Inner half of the ball slewing bearing that steers a vehicle's drive unit. Heights count from its carrier plate.

- Plate: M6 screws from below at radius 85, at 40, 60, 80, 100, 120, 160, 180, 200, 240, 260, 280, 300 and 320°; 6 mm dowels, 8 mm proud, at radius 80, at 70° and 250°.
- Outer ring: bore 195 mm, from 7 to 45 mm up.
- 36 balls of 12 mm on a 194 mm circle, 23 mm up, contact at 45°.
- Balls enter from inside at 90°, through a hole closed by a 14 mm plug; a 4 × 35 pin from below locks it at radius 80.
- Lip seals, 2 mm thick with 3 mm roots, 11 and 35 mm up.
- Grease arrives from below at radius 85, 110°.
- Cables need 120 mm clear inside.
- Loads: 8 kN axial, 780 N m tilt, 12 kN radial; 300 a year.

Weight, tilt and steering force all pass through one row of balls. The worst ball sees 8,000/36 + 4 × 780/(36 × 0.194) = 670 N axially, with the radial load on top. That calls for a hard race, so the ring is turned from a rolled ring of 42CrMo4, and its race is induction-hardened and ground.

The race is two arcs of 6.25 mm radius, which touch each ball at 45°. The 193 mm body leaves a 1 mm gap to the outer ring. A 200 mm foot, 6 mm high, widens the seat on the plate and reaches under the outer ring with 1 mm to spare.

The 140 mm bore leaves a 26.5 mm wall. The M6 threads are 14 mm deep and stay about 3 mm inside the race's bottom. Grease rises in a 4 mm hole and leaves through a 3 mm one, 31.5 mm up, between race and upper seal.

The model, in CadQuery:

```python
"""Slewing inner ring."""

import math
import cadquery as cq

PLATE_Z = 327
PLATE_T = 10
RING_Z = 344
LEAD = 0.5  # lead-in chamfer
PITCH = {3: 0.5, 4: 0.7, 5: 0.8, 6: 1, 8: 1.25, 10: 1, 12: 1.75}
CORE = {3: 2.5, 4: 3.3, 5: 4.2, 6: 5, 8: 6.8, 10: 9, 12: 10.2}
DOWEL_D = 6
DOWEL_HOLE = 10
DOWEL_FREE = DOWEL_D + 0.02
LOCK_PIN_HOLE = (4.05, 35.5)
RING_W = 32
RACE_R = 97
BALL_D = 12
RACE_ARC = 6.25
RACE_PLAY = 0.03
RACE_GAP = 1
INNER_Z = PLATE_Z + PLATE_T
INNER_BORE, INNER_H, FOOT_D, FOOT_H = 140, 41, 200, 6
RACE_H = RING_Z + RING_W / 2 - INNER_Z
STRIP_H = (11, 35)
STRIP_W = 2
STRIP_DEPTH = 3
INNER_R, INNER_ANGLES, INNER_DEPTH = 85, (40, 60, 80, 100, 120, 160, 180, 200, 240, 260, 280, 300, 320), 14
INNER_DOWEL_R, INNER_DOWEL_ANGLES = 80, (70, 250)
FILL_D, FILL_ANGLE, FILL_PIN_R = 14, 90, 80
GREASE_ANGLE, GREASE_H, GREASE_D, GREASE_RISER = 110, 31.5, 3, (4, 35)  # from a nipple under the plate to the gap between the race and the upper seal


def polar(r, angle):
    return r * math.cos(math.radians(angle)), r * math.sin(math.radians(angle))


def cones(points, r1, r2, height, z=0):
    """Upright cones, r1 at the bottom and r2 at the top."""
    cone = cq.Solid.makeCone(r1, r2, height)
    return cq.Workplane("XY", origin=(0, 0, z)).pushPoints(points).eachpoint(lambda at: cone.moved(at), True)


def hole(part, points, d, depth, lead=0):
    """Holes up from the bottom face."""
    part = part.cut(cq.Workplane("XY").pushPoints(points).circle(d / 2).extrude(depth))
    if lead:
        part = part.cut(cones(points, d / 2 + lead, d / 2, lead))
    return part


def tapped(part, points, d, depth):
    """A blind thread, drilled two pitches deeper."""
    part = hole(part, points, CORE[d], depth + 2 * PITCH[d])
    return hole(part, points, d, depth)


INNER_OUT_R = RACE_R - RACE_GAP / 2
RACE_OFFSET = (RACE_ARC - BALL_D / 2 - RACE_PLAY) * math.cos(math.radians(45))


def race_section(level, way):
    """Two arcs that meet a ball at 45 degrees; way is 1 in the outer ring and -1 in the inner."""
    x = RACE_R - way * RACE_OFFSET
    half_width = math.sqrt(RACE_ARC**2 - RACE_OFFSET**2)
    half_height = RACE_ARC - RACE_OFFSET
    return (
        cq.Workplane("XZ")
        .moveTo(x - half_width, level)
        .threePointArc((x, level + half_height), (x + half_width, level))
        .threePointArc((x, level - half_height), (x - half_width, level))
        .close()
    )


INNER_PROFILE = [
    (INNER_BORE / 2 + 1, 0),
    (FOOT_D / 2 - LEAD, 0),
    (FOOT_D / 2, LEAD),
    (FOOT_D / 2, FOOT_H - LEAD),
    (FOOT_D / 2 - LEAD, FOOT_H),
    (INNER_OUT_R, FOOT_H),
    (INNER_OUT_R, INNER_H - LEAD),
    (INNER_OUT_R - LEAD, INNER_H),
    (INNER_BORE / 2 + 1, INNER_H),
    (INNER_BORE / 2, INNER_H - 1),
    (INNER_BORE / 2, 1),
]
INNER_SCREWS = [polar(INNER_R, a) for a in INNER_ANGLES]
INNER_DOWELS = [polar(INNER_DOWEL_R, a) for a in INNER_DOWEL_ANGLES]
NIPPLE_AT = polar(INNER_R, GREASE_ANGLE)


def radial(angle, r=0, level=RACE_H):
    """In the inner ring, z pointing outward."""
    return cq.Workplane(cq.Plane(origin=(*polar(r, angle), level), xDir=(0, 0, -1), normal=(*polar(1, angle), 0)))


ring = cq.Workplane("XZ").polyline(INNER_PROFILE).close().revolve(360, (0, 0), (0, 1))
ring = ring.cut(race_section(RACE_H, -1).revolve(360, (0, 0), (0, 1)))
ring = ring.cut(
    cq.Workplane("XZ")
    .pushPoints([(INNER_OUT_R, z) for z in STRIP_H])
    .rect(2 * STRIP_DEPTH, STRIP_W)
    .revolve(360, (0, 0), (0, 1))
)
ring = ring.cut(radial(FILL_ANGLE, RACE_R).circle(FILL_D / 2).extrude(-RACE_R / 2))
ring = ring.cut(radial(GREASE_ANGLE, RACE_R, GREASE_H).circle(GREASE_D / 2).extrude(-(RACE_R - INNER_R)))
ring = hole(ring, [NIPPLE_AT], *GREASE_RISER)
ring = ring.cut(cones([NIPPLE_AT], GREASE_RISER[0] / 2, 0, 0.3 * GREASE_RISER[0], GREASE_RISER[1]))
ring = hole(ring, [polar(FILL_PIN_R, FILL_ANGLE)], *LOCK_PIN_HOLE, 0.3)
ring = tapped(ring, INNER_SCREWS, 6, INNER_DEPTH)
ring = hole(ring, INNER_DOWELS, DOWEL_FREE, DOWEL_HOLE, 0.3)

result = ring
```
